In a micro servo's gear train, this pinion turns with a steel wheel that is pressed onto it, and drives the next wheel. Heights are from the deck below.

- It runs on a fixed, hardened 1.19 mm pin, greased, at up to about 1,550 rpm.
- It is held endways only by the deck at 0 and a ceiling at 5.2 mm.
- Pressed-on wheel: plain 2.9 mm bore, 0.9 mm wide, at 0.15 to 1.05 mm, put on from below.
- Driven wheel: 26 teeth, module 0.3, 20°, profile shift -0.45, at 3.95 to 5.05 mm, axis 5.25 mm away. Required ratio 26 : 9.
- Torque: 0.039 N m at stall.
- The press must not make the pinion bind on its pin.
- 1,500 are needed each year.

At stall the teeth carry 0.039 N m / 1.35 mm = 29 N. Over the 1.1 mm of mesh, with a form factor of 3, that is about 260 MPa at the root. The pinion is therefore 42CrMo4, turned, hobbed in one pass over its length and hardened.

Nine teeth would be badly undercut; a shift of +0.45 nearly prevents it and, against the wheel's -0.45, keeps the centres at 5.25 mm. The tips are cut back by 0.05 module to keep a land.

The same teeth carry the wheel. Over the lowest 1 mm they are turned down to 2.925 mm, 0.025 tight in its bore, and their full height above forms the stop.

The bore is 1.20 mm, 0.01 over the pin. Under the press and 0.3 mm beyond, it opens to 1.25 mm, so a squeezed bore can't pinch the pin.

At 5.1 mm long it floats by 0.1. Plain collars of 2.2 mm at both ends keep the teeth off deck and ceiling.

CAD program (FreeCAD, mm):

```python
"""Second pinion. Z = 0 is its lower end, which in mid-float is 0.05 above the deck.

The gears' low and high are heights from the case's underside, where the deck is at 19.3.
"""

import math
import FreeCAD as App
import Part
from FreeCAD import Vector

SMALL_LEAD_IN = 0.15


class Gear:
    def __init__(self, module, teeth, shift, low, high, topped=0, backlash=0.008):
        self.module = module
        self.teeth = teeth
        self.shift = shift
        self.low = low
        self.high = high
        self.topped = topped  # modules taken off a pinion's tips, which leaves them a land of a quarter module
        self.backlash = backlash

    @property
    def tip_d(self):
        return self.module * (self.teeth + 2 + 2 * (self.shift - self.topped))

    @property
    def root_d(self):
        return self.module * (self.teeth - 2.5 + 2 * self.shift)

    @property
    def collar_d(self):
        return round(self.root_d - 0.04, 1)

    @property
    def width(self):
        return self.high - self.low


PRESSURE_ANGLE = 20
SECOND_WHEEL = Gear(0.3, 27, -0.5, 19.45, 20.35)
SECOND_PINION = Gear(0.3, 9, 0.45, 19.35, 24.45, topped=0.05)
THRUST_L = 0.1  # a plain collar at each end keeps a pinion's teeth off what it runs against
SECOND_BORE = 2.9
WHEEL_PRESS = 0.025
PIN_BORE = 1.2
BORE_RELIEF = 1.25
RELIEF_BEYOND = 0.3


def polar(radius, angle):
    return Vector(radius * math.cos(math.radians(angle)), radius * math.sin(math.radians(angle)), 0)


def toothed(gear):
    """The face of a spur gear, with a tooth on +X."""
    pressure = math.radians(PRESSURE_ANGLE)
    pitch_r = gear.module * gear.teeth / 2
    base_r, root_r, tip_r = pitch_r * math.cos(pressure), gear.root_d / 2, gear.tip_d / 2
    thickness = gear.module * (math.pi / 2 + 2 * gear.shift * math.tan(pressure)) - gear.backlash

    def half_angle(r):
        roll = math.acos(min(base_r / r, 1))
        return math.degrees(thickness / 2 / pitch_r + math.tan(pressure) - pressure - math.tan(roll) + roll)

    foot_r, step, arcs = max(base_r, root_r), 360 / gear.teeth, 2 if gear.teeth < 17 else 1
    first, last = (math.sqrt(r * r - base_r * base_r) for r in (foot_r, tip_r))
    radii = [root_r, *(math.hypot(base_r, first + (last - first) * k / (2 * arcs)) for k in range(2 * arcs + 1))]
    edges = []
    for middle in (k * step for k in range(gear.teeth)):
        rising, falling = ([polar(r, middle + side * half_angle(r)) for r in radii] for side in (-1, 1))
        if foot_r > root_r:
            edges.append(Part.LineSegment(rising[0], rising[1]).toShape())
        edges += [Part.Arc(*rising[2 * k + 1:2 * k + 4]).toShape() for k in range(arcs)]
        edges.append(Part.Arc(rising[-1], polar(tip_r, middle), falling[-1]).toShape())
        edges += [Part.Arc(falling[2 * k + 3], falling[2 * k + 2], falling[2 * k + 1]).toShape() for k in reversed(range(arcs))]
        if foot_r > root_r:
            edges.append(Part.LineSegment(falling[1], falling[0]).toShape())
        edges.append(Part.Arc(falling[0], polar(root_r, middle + step / 2), polar(root_r, middle + step - half_angle(root_r))).toShape())
    return Part.Face(Part.Wire(edges))


SECOND_SEAT = 0, SECOND_WHEEL.high - SECOND_PINION.low
gear = SECOND_PINION
seat_d = SECOND_BORE + WHEEL_PRESS

low, high = SECOND_SEAT
pinion = toothed(gear).extrude(Vector(0, 0, gear.width))
for d, z, length in ((seat_d, low, high - low), (gear.collar_d, 0, THRUST_L), (gear.collar_d, gear.width - THRUST_L, THRUST_L)):
    base = Vector(0, 0, z)
    ring = Part.makeCylinder(gear.tip_d, length, base).cut(Part.makeCylinder(d / 2, length, base))
    # the ring's seam goes between two teeth, so that it splits no tooth's face
    ring.rotate(Vector(0, 0, 0), Vector(0, 0, 1), 180 / gear.teeth)
    pinion = pinion.cut(ring)

pinion = pinion.cut(Part.makeCylinder(PIN_BORE / 2, gear.width + 2, Vector(0, 0, -1)))
pinion = pinion.cut(Part.makeCylinder(BORE_RELIEF / 2, high - low + 2 * RELIEF_BEYOND, Vector(0, 0, low - RELIEF_BEYOND)))
mouth = PIN_BORE / 2 + SMALL_LEAD_IN
pinion = pinion.cut(Part.makeCone(mouth, PIN_BORE / 2, SMALL_LEAD_IN))

result = pinion
Part.show(result)
```
